Where a robot's forearm rolls on its elbow, the reducer stands out of the elbow's end face and must be enclosed against water jets, grease loss and knocks. Measured from that face, which has eight M5 threads on 160 mm, the reducer's fixed flange is 142 mm across and 12 mm thick with screw heads up to 17 mm, its body is 118 mm across up to 28 mm, and its turning output, 110 mm across, continues to 46 mm; the forearm's flange, 146 mm across, turns from 43 mm outward. A 110 × 130 × 12 mm lip seal is to run on the output at up to 50 rpm, a 6 mm key should be able to mark the zero position at the outer edge, and 300 are built a year.

The enclosure is a round sleeve with a seal at its outer end, so it is turned from 6061 tube. Tube saves boring out the middle.

It is 42 mm long, which leaves 1 mm to the turning flange. The first 20 mm is bored to 142 mm, and centres on the reducer's own flange. The seal therefore runs true to the output. This bore also clears the screw heads. Next comes a 122 mm bore round the body, then a 130 mm seat, 12 mm deep, for the seal. The seal sits between 30 and 42 mm, where the output is exposed.

Outside, the ring is 174 mm across with a 3 mm chamfer. Eight M5 × 45 screws pass through it. They draw its plain foot onto the elbow's face, on a closed bead of liquid gasket inside the screw holes; without it, water would enter there. Their 18 mm counterbores are 8 mm deep, and break out slightly at the rim. A 6 mm slot in the outer end takes the zero key. Paint protects the outside.

The model, in CadQuery:

```python
"""Seal ring."""

import cadquery as cq

COLLAR_END = -172
SEAL_END = -214
SEAL_R = 87
ROOT_R = 73
ZERO_WIDE = 6                           # a key this thick drops into both slots of a joint when it stands at zero
SEAL4 = (110, 130, 12)
CLEARANCE = {5: 5.5}

REDUCER4_FLANGE_D, REDUCER4_BODY_D = 142, 118
SEAL_BOLT_SIZE, SEAL_BOLT_GRIP, SEAL_BOLT_COUNT, SEAL_BOLT_CIRCLE = 5, 34, 8, 160
SLOT_ANGLE, SLOT_START, SLOT_DEPTH = 112.5, ROOT_R - 5, 5

SEAL_LONG = COLLAR_END - SEAL_END
SEAL_PROFILE = [
    (REDUCER4_FLANGE_D / 2 + 0.5, 0),
    (SEAL_R, 0),
    (SEAL_R, SEAL_LONG - 3),
    (SEAL_R - 3, SEAL_LONG),
    (SEAL4[1] / 2 + 0.6, SEAL_LONG),
    (SEAL4[1] / 2, SEAL_LONG - 1.5),
    (SEAL4[1] / 2, SEAL_LONG - SEAL4[2]),
    (REDUCER4_BODY_D / 2 + 2, SEAL_LONG - SEAL4[2]),
    (REDUCER4_BODY_D / 2 + 2, 20),
    (REDUCER4_FLANGE_D / 2, 20),
    (REDUCER4_FLANGE_D / 2, 0.5),
]

piece = (
    cq.Workplane("XZ")
    .polyline(SEAL_PROFILE)
    .close()
    .revolve(360, (0, 0, 0), (0, 1, 0))
    .faces(">Z")
    .workplane(origin=(0, 0, SEAL_LONG))
    .polarArray(SEAL_BOLT_CIRCLE / 2, 0, 360, SEAL_BOLT_COUNT)
    .cboreHole(CLEARANCE[SEAL_BOLT_SIZE], 18, SEAL_LONG - SEAL_BOLT_GRIP)
)

# A zero slot. It begins at the radius start from the face's origin, and runs outward at that angle.
slot = (
    cq.Workplane("XY", origin=(0, 0, SEAL_LONG))
    .center((SLOT_START + SEAL_R + ZERO_WIDE) / 2, 0)
    .slot2D(SEAL_R + ZERO_WIDE - SLOT_START, ZERO_WIDE)
    .extrude(-SLOT_DEPTH)
    .rotate((0, 0, 0), (0, 0, 1), SLOT_ANGLE)
)

result = piece.cut(slot)
```
